A machine's foot is an upturned trough of 6 mm steel, 180 mm long, welded to a floor plate. Measured inside from the plate, it is 200 mm wide at the bottom, 110 mm at the top and 149 mm high, with 8 mm bend radii at the top. Each time the machine brakes, up to 0.7 kN pushes the top sideways, across the trough. Unaided, the walls would bend and the machine would lose accuracy. Design the part that stops this. A levelling bolt stands 70 mm from mid-length on one side, with a 24 mm nut that needs a spanner. Yearly need: 720, to be welded in and painted.

Without help the two walls sway by 350 x 149³ / (12 x 206,000 x 3240) = 0.14 mm, too much under a machine that works to tenths. A flat plate across the trough turns that bending into shear, at only 700 / (110 x 6) = 1.1 MPa.

I laser-cut it from 6 mm S235, the trough's own thickness, so both weld alike. Its outline is the trough's inside. The corners are rounded to 10 mm, which clears the 8 mm bends. At mid-length it leaves 67 mm to the bolt's axis, enough for the spanner. It needs no bends and no holes.

The part in FreeCAD (millimetres):

```python
"""Foot web, drawn lying flat: y is the height above the floor plate, and z runs along the trough."""

import FreeCAD as App
import Part
from FreeCAD import Vector

FOOT_H = 200
FOOT_T = 6
FOOT_TOP = 110
FOOT_BASE = 200
SOLE = (220, 220, 20)
SOLE_Z = 25

SADDLE_H = FOOT_H - SOLE_Z - SOLE[2] - FOOT_T
SADDLE = [(-FOOT_BASE / 2, 0), (-FOOT_TOP / 2, SADDLE_H), (FOOT_TOP / 2, SADDLE_H), (FOOT_BASE / 2, 0)]

outline = Part.makePolygon([Vector(x, y, 0) for x, y in SADDLE + SADDLE[:1]])
piece = Part.Face(outline).extrude(Vector(0, 0, FOOT_T))
corners = [e for e in piece.Edges if e.BoundBox.ZLength > FOOT_T / 2]
piece = piece.makeFillet(10, corners)

result = piece
Part.show(result)
```
